A mower head's ground roller turns on a bearing of 25 × 52 × 15 mm at each end, and each bearing needs a fixed journal on a flat steel bracket. The bearing's outer face is 11 mm from the bracket, which is 10 mm thick and has a 13.5 mm hole for an M12 × 30 screw from outside; behind the bearing the roller is hollow, 44 mm wide. Bumps load one bearing with up to 4.8 kN, in mud and water, and 80 journals are needed a year.

A single screw from outside is all that the bracket offers, so the journal is a short turned pin with a thread in its end. C45 gives a firm seat and thread, and zinc plating protects it from the wet.

A collar 31 mm across and 11 mm long sets the bearing's distance and bears on its inner ring. The seat is 25.01 mm, a light press fit that holds the ring in place. That is its size over the zinc: 8 µm of plating adds 0.016 mm, so the seat is turned to 24.994 mm first.

The pin is 40 mm long because of its thread: 24 mm of M12 plus the drill's run-out take 32 mm, and the screw engages 20. Bending is highest where the collar meets the bracket: 4,800 N × 18.5 mm / 2,860 mm³ gives 31 MPa, measured on the section with the M12 hole. The far end is chamfered 1 mm to enter the bearing.

The part in CadQuery (millimetres):

```python
"""Roll stub. Its face against the bracket is z = 0; its shoulder holds the bearing's inner ring."""

import math
import cadquery as cq

PITCH = {3: 0.5, 4: 0.7, 5: 0.8, 6: 1, 8: 1.25, 10: 1.5, 12: 1.75, 14: 2}
PLATE_Y = 65
WHEEL_HALF = 54
B6205 = (25, 52, 15, 33.6)
JOURNAL_GRIP = 0.01
AXLE_D, AXLE_TAP = 31, 24
HEAD_Y = 636
ROLL_BRACKET_T = 10


def half_section(points):
    """The section (r, z) that a round piece is revolved from."""
    return cq.Workplane("XZ").polyline(points).close()


def blind_thread(d, depth, floor=None):
    """Half the section of a tapped hole from z = 0 down: the thread, and the drill to the floor or three pitches further."""
    core, floor = (d - PITCH[d]) / 2, floor or depth + 3 * PITCH[d]
    return [(d / 2, 0), (d / 2, -depth), (core, -depth), (core, -floor), (0, -floor - core * math.tan(math.radians(31)))]


ROLL_END = HEAD_Y - ROLL_BRACKET_T
ROLL_HALF = ROLL_END - (PLATE_Y - WHEEL_HALF)
ROLL_STUB_L = 40

seat, shoulder = (B6205[0] + JOURNAL_GRIP) / 2, ROLL_HALF - ROLL_END
pin = half_section([
    (0, -ROLL_STUB_L),
    (seat - 1, -ROLL_STUB_L),
    (seat, 1 - ROLL_STUB_L),
    (seat, shoulder),
    (AXLE_D / 2, shoulder),
    (AXLE_D / 2, 0),
    *blind_thread(12, AXLE_TAP),
]).revolve(360, (0, 0, 0), (0, 1, 0))

result = pin
```
